One end of an overhead runway's beam is bolted down on this part, beside a post of the frame. A 10 mm sleeve is welded round the post. Measured out from the sleeve's face, the beam begins at 42 mm. It is 150 mm wide, and its 8 mm bottom flange has 13.5 mm holes for M12 bolts at 100 and 445 mm, 42 mm to each side of the centre line. Below, two upright bracket plates, 8 mm thick and 120 mm apart, run 400 mm out from the sleeve, and a sloping strut closes the space between them. This part is welded to the sleeve and to both plates. The beam's end brings up to 10 kN downward. The frame stands indoors, and 16 are needed a year.

The beam needs a flat place to land and four bolts that can be tightened from above. No spanner gets between the bracket plates once the strut is in, so the part itself is tapped M12 and needs no nuts.

It is a plain rectangle of S235, laser-cut and then tapped: 150 mm wide like the beam, and 480 mm long so that the outer holes at 445 mm keep some edge. That leaves 80 mm beyond the bracket plates. A sagging beam could land on this edge alone: 10 kN x 80 mm is 800 N m, and on 150 x 12 mm that gives 222 MPa, just under the yield of 235. At 10 mm it would be 320 MPa, so the thickness is 12 mm. It also gives an M12 bolt one diameter of thread.

CAD program (FreeCAD, mm):

```python
"""Knee seat."""

import FreeCAD as App
import Part
from FreeCAD import Vector

BEAM_GAUGE = 42
KNEE_SEAT = (480, 150, 12)
KNEE_BOLTS = (100, 445)


def make_knee_seat():
    """From the sleeve; a beam's end is bolted down on it."""
    length, width, thickness = KNEE_SEAT
    seat = Part.makeBox(length, width, thickness, Vector(0, -width / 2, 0))
    holes = [
        Part.makeCylinder(12 / 2, thickness + 2, Vector(x, y, -1))
        for x in KNEE_BOLTS
        for y in (-BEAM_GAUGE, BEAM_GAUGE)
    ]
    return seat.cut(holes)


result = make_knee_seat()
Part.show(result)
```
